A 55 cc petrol engine is carried behind an uncrewed aeroplane's firewall on four M5 bolts, and a spacer is wanted for each. At one end it presses on the collar of a rubber isolating bush, 20 mm in diameter, and on the end of an 8 mm steel sleeve inside it that takes the clamping force. At the other end, 44 mm away, it meets an engine lug 14 mm wide, with straight sides and an end rounded about the bolt. With silencer and propeller the engine weighs 1.6 kg and sees 3.8 g, about 100 N of thrust and 4.2 N·m of torque, with constant vibration. It is hot and oily there. Twelve aircraft a year make 48 spacers.

The bolt's clamping force runs through this spacer all the time, next to a hot engine. A plastic would creep and let the bolt go slack, so it is aluminium 6061-T6, turned from bar.

Its two ends have different jobs. At the bush it is 19 mm across, which squeezes nearly the whole 20 mm collar evenly, and its centre lands on the steel sleeve. At the engine it is 12 mm, so it stays within the 14 mm lug. Between them, a 3 mm rim leads into a cone that reaches 12 mm at half length. That saves weight and gives the bending a smooth path into the wide foot.

The bore is 5.5 mm, a normal clearance for M5, and is drilled from both ends because 44 mm is eight diameters deep. The end at the lug has a 0.5 mm chamfer.

CAD program (FreeCAD, mm):

```python
"""Engine standoff."""

import FreeCAD as App
import Part
from FreeCAD import Vector

CLEAR = {3: 3.4, 4: 4.5, 5: 5.5, 6: 6.6}  # ISO 273 clearance holes
POD_ROWS = (  # y, half width, keel, crown, widest line, fullness above and below it, depth of the waist
    (0, 4, 309, 317, 313, 2, 2, 0),
    (10, 21, 295, 338, 315, 2, 2, 0),
    (50, 48, 271, 374, 320, 2.1, 2.1, 0),
    (150, 83, 240, 423, 330, 2.2, 2.3, 0),
    (300, 110, 210, 468, 341, 2.3, 2.5, 0),
    (450, 121, 195, 493, 350, 2.4, 2.6, 0),
    (600, 122, 188, 507, 357, 2.8, 2.6, 0),
    (750, 117, 186, 522, 364, 3.2, 2.6, 0),
    (850, 109, 186, 551, 375, 2.9, 2.6, 0.04),
    (950, 97, 188, 590, 394, 2.6, 2.6, 0.22),
    (1030, 87, 195, 604, 415, 2.6, 2.6, 0.48),
    (1100, 80, 204, 603, 433, 2.7, 2.7, 0.76),
)
POD_END = POD_ROWS[-1][0]
ENGINE_AT = (0, 1148, 538)
ISOLATOR_D = 20
ISOLATOR_T = 4
STANDOFF_TIP = 12
STANDOFF = ENGINE_AT[1] - POD_END - ISOLATOR_T


def spin(profile):
    """Revolves (radius, z) corners about Z."""
    points = [Vector(r, 0, z) for r, z in profile]
    face = Part.Face(Part.makePolygon(points + points[:1]))
    return face.revolve(Vector(0, 0, 0), Vector(0, 0, 1), 360)


def standoff_profile():
    return [(STANDOFF_TIP / 2 - 0.5, STANDOFF), (STANDOFF_TIP / 2, STANDOFF - 0.5), (STANDOFF_TIP / 2, STANDOFF / 2), (ISOLATOR_D / 2 - 0.5, 3), (ISOLATOR_D / 2 - 0.5, 0)]


standoff = spin([(CLEAR[5] / 2, STANDOFF), *standoff_profile(), (CLEAR[5] / 2, 0)])

result = standoff
Part.show(result)
```
